Please design the left roof member over the passenger's head in a small rotor aircraft. It links the front of the roof to the tail and hides the main cables. Distances run rearward from its front end.

At 0 it joins a rail 35 mm wide and 50 mm high that turns 20° outward. At 559 mm it ends on the flat face of a 50 mm cross member. A back rail, 35 x 45 mm and leaning at 56°, meets the underside centred on 530 mm. Cables leave that rail's upper face just ahead of the joint and must enter here. Some go on forward, some run aft out of the open end through a window 28 mm wide and 40 mm high in the cross member's face, and others leave inboard into an electronics box that lies beside the first 65 mm.

On top sit a lid screw (M4) at 46 mm and a satellite receiver, with M4 screws at 81 and 123 mm and its lead at 102 mm. A rotor pair lifts 920 N, 250 mm behind the back rail's joint. Twenty a year.

A box section joins its neighbour in a clean mitre and doubles as the cable duct. I take 35 x 50 x 2 mm 6061-T6, sawn with a 10° mitre in front and square behind, then milled, drilled and welded.

The cables enter through an 88 x 24 mm window in the underside, from 400 to 488 mm. It ends 15 mm short of the back rail's foot. This is the weak section. If the back rail took none of the bending, it would see at most 920 N x 0.25 m = 230 N m, or about 83 MPa, against some 110 for welded 6061.

The way into the electronics box is a 50 x 40 mm window in the inner wall, 8 mm from the front end. It lies round mid-height, so it costs less than a tenth of the bending stiffness.

The top has three 6 mm holes for M4 rivet nuts, countersunk so that their heads lie flush, and an 8 mm hole for the receiver's lead.

CAD program (FreeCAD, mm):

```python
"""Rear roof rail left."""

import math
import FreeCAD as App
import Part
from FreeCAD import Vector

RAIL = (35, 50, 2)
TAIL_TUBE = (50, 50, 4)
WAIST_X, WAIST_FLARE, TAIL_X = 310, 20, 894  # where the roof rails turn outward, by how much; the rear cross member
LEAD_HOLE = 8
RIVET_NUT_D = 6
RIVET_NUT_HEAD = 7
LID_SCREWS = (64, 46)  # from the waist, along the front and the rear roof rail
GNSS_AT, GNSS_SCREW = (480, 102), 21  # from the waist, along the front and the rear roof rail
ROOF_WAY = (400, 488, 24)

w, h, wall = RAIL
length = TAIL_X - TAIL_TUBE[0] / 2 - WAIST_X
holes = [(LID_SCREWS[1], RIVET_NUT_D), (GNSS_AT[1], LEAD_HOLE),
         *[(GNSS_AT[1] + s, RIVET_NUT_D) for s in (-GNSS_SCREW, GNSS_SCREW)]]


def cable_way(size, corner):
    """A milled cable way through one wall, with its corners rounded."""
    box = Part.makeBox(*size, corner)
    return box.makeFillet(6, [e for e in box.Edges if abs(e.Length - wall) < 0.01])


# box section, longer than the rail at both ends
outer = Part.makeBox(length + 2 * w, w, h, Vector(-w, -w / 2, -h / 2))
inner = Part.makeBox(length + 2 * w, w - 2 * wall, h - 2 * wall, Vector(-w, -w / 2 + wall, -h / 2 + wall))
part = outer.cut(inner)

# mitred at the waist, square at the rear cross member
lean = w * math.tan(math.radians(WAIST_FLARE / 2))
outline = Part.makePolygon([
    Vector(lean, -w, -h),
    Vector(length, -w, -h),
    Vector(length, w, -h),
    Vector(-lean, w, -h),
    Vector(lean, -w, -h),
])
part = part.common(Part.Face(outline).extrude(Vector(0, 0, 2 * h)))

# holes in the top, countersunk for the rivet nuts
cutters = []
for x, d in holes:
    cutters.append(Part.makeCylinder(d / 2, wall, Vector(x, 0, h / 2 - wall)))
    if d == RIVET_NUT_D:
        sink = (RIVET_NUT_HEAD - d) / 2
        cutters.append(Part.makeCone(d / 2, RIVET_NUT_HEAD / 2, sink, Vector(x, 0, h / 2 - sink)))

# cable ways in the left face and the bottom
cutters.append(cable_way((50, wall, 40), Vector(8, w / 2 - wall, -20)))
x0, x1, wide = ROOF_WAY
cutters.append(cable_way((x1 - x0, wide, wall), Vector(x0, -wide / 2, -h / 2)))

for cutter in cutters:
    part = part.cut(cutter)

result = part
Part.show(result)
```
